Four upright ribs, each 1.5 mm thick and set on the diagonals, form the cage of an indoor quadcopter, and this plate joins their upper ends, where each rib slides in from outside and seats 14 mm from the centre. It also anchors a 6 mm tube that carries a tracking ball: in plan the tube starts at x = -37.5, y = 2.5 mm and runs at -19.5 degrees to x, with its underside 4 mm above the plate's underside. Two cable ties, 2.5 mm wide and 1 mm thick, pull the tube down towards the plate at 21 and 25.5 mm along it, with up to 50 N each. The hall is dry, and 20 plates are made a year.

The ties decide the thickness. They need something narrow to wrap round, so a 6 mm wide tongue lies directly under the tube. It stands in a 9 mm wide notch, which leaves 1.5 mm on each side for a 1 mm tie.

The tongue is free for 7.5 mm, and the ties pull 6 and 1.5 mm from its root. That gives 50 x 7.5 = 375 N mm. In 1.5 mm sheet the section modulus is 6 x 1.5² / 6 = 2.25 mm³, so the stress is 167 MPa. Aluminium 6061-T6 yields at about 275 MPa. In 1 mm sheet the stress would be 375 MPa.

The rest is a small four-cornered star with hollow sides. A 1.75 mm slit in each corner ends at 14 mm and takes a rib with room for adhesive. A 10 mm hole opens the middle. The piece is flat, so it is laser-cut, tumbled and anodised.

The model, in CadQuery:

```python
"""Top plate."""

import cadquery as cq

SLIT_W = 1.75
RIB_T = 1.5
TOP_T = RIB_T  # the top plate's tongue bears the pull of two ties
TOP_SEAT_R = 14
TOP_SIDE = (10, 15, 13)
PLATE_CORNER = 1
TOP_HOLE_D = 10
TOP_ROD_D = 6
TOP_ROD_FROM = (-37.5, 2.5)
TOP_ROD_ANGLE = -19.5
TONGUE_FROM, TONGUE_TO, TIE_NOTCH = 19.5, 28.2, (15, 9)
top_rod_line = cq.Workplane("XY", origin=(*TOP_ROD_FROM, 0)).transformed(rotate=(0, 0, TOP_ROD_ANGLE))


def star_plate(side, seat_r, thickness):
    """Four hollow sides, and a slit for a rib in each corner."""
    half, end, middle = side
    slits = (
        cq.Workplane("XY")
        .polarArray(seat_r + end / 2, 45, 360, 4)
        .rect(end, SLIT_W)
        .extrude(thickness)
    )
    return (
        cq.Workplane("XY")
        .moveTo(-half, -end)
        .threePointArc((0, -middle), (half, -end))
        .lineTo(end, -half)
        .threePointArc((middle, 0), (end, half))
        .lineTo(half, end)
        .threePointArc((0, middle), (-half, end))
        .lineTo(-end, half)
        .threePointArc((-middle, 0), (-end, -half))
        .close()
        .extrude(thickness)
        .edges("|Z")
        .fillet(PLATE_CORNER)
        .cut(slits)
    )


notch = (
    top_rod_line.center(TONGUE_FROM, 0)
    .rect(*TIE_NOTCH)
    .extrude(TOP_T)
    .edges("|Z")
    .fillet(PLATE_CORNER / 2)
)

# the tongue that the top rod is tied to
tongue = (
    top_rod_line.center((TONGUE_FROM + TONGUE_TO) / 2, 0)
    .rect(TONGUE_TO - TONGUE_FROM, TOP_ROD_D)
    .extrude(TOP_T)
    .edges("|Z")
    .fillet(PLATE_CORNER)
)

hole = cq.Workplane("XY").circle(TOP_HOLE_D / 2).extrude(TOP_T)

result = star_plate(TOP_SIDE, TOP_SEAT_R, TOP_T).cut(notch).union(tongue).cut(hole)
```
